An actuator tilts the lower half of a treatment table. This part holds its rear pin to the frame. Dimensions are from the pin's axis.

1. The frame offers a vertical steel plate whose face is 25 mm behind the pin. Its lower edge is 25 mm below the pin, and a window in it begins 70 mm above.
2. The actuator's fork has an 11 mm slot, 27 mm deep from the pin, and a 12 mm clevis pin. Its outer end has a 16 mm radius.
3. The actuator points forward and 11° to 17° below level as it works. It pushes back with 12 kN.
4. An 8 mm horizontal stiffener meets one side of this part, 23 to 31 mm above the pin and up to 16 mm out from the plate.
5. Indoor use; 360 needed a year.

The push runs almost straight into the frame plate, so a flat lug in the actuator's plane is enough. I cut it by laser from 10 mm S355 and weld it on edge. The laser leaves the pin hole at 11.5 mm and a reamer opens it to 12 mm, because a hole cut straight to size can be too tight for the pin. In the 11 mm slot the lug has 0.5 mm of play each side.

The pin bears with 12,000 / (12 × 10) = 100 MPa, well below the steel's 355 MPa. The nose reaches 18 mm from the pin's centre, leaving 12 mm of metal in front of the hole. Its corners have a 17 mm radius, and it stays 8 mm clear of the root of the fork's slot.

The lug widens to 67 mm at the frame, from 22 mm below the pin to 45 mm above. The lower end leaves 3 mm of plate for the weld. The upper part gives the stiffener a full landing and still ends 25 mm below the window.

CAD program (CadQuery, mm):

```python
"""Flexion anchor."""

import cadquery as cq

HEAVY = 10
CENTRE_HEAD = -215
FLEX_ANCHOR = (-180, 405)
HEAVY_DRIVE_PIN = 12

root = CENTRE_HEAD + HEAVY - FLEX_ANCHOR[0]
lug = (
    cq.Workplane("XY")
    .polyline([(root, -22), (18, -18), (18, 18), (root, 45)])
    .close()
    .extrude(HEAVY)
    .edges("|Z")
    .edges(">X")
    .fillet(17)
    .faces(">Z")
    .workplane(origin=(0, 0, HEAVY))
    .hole(HEAVY_DRIVE_PIN)
)

result = lug
```
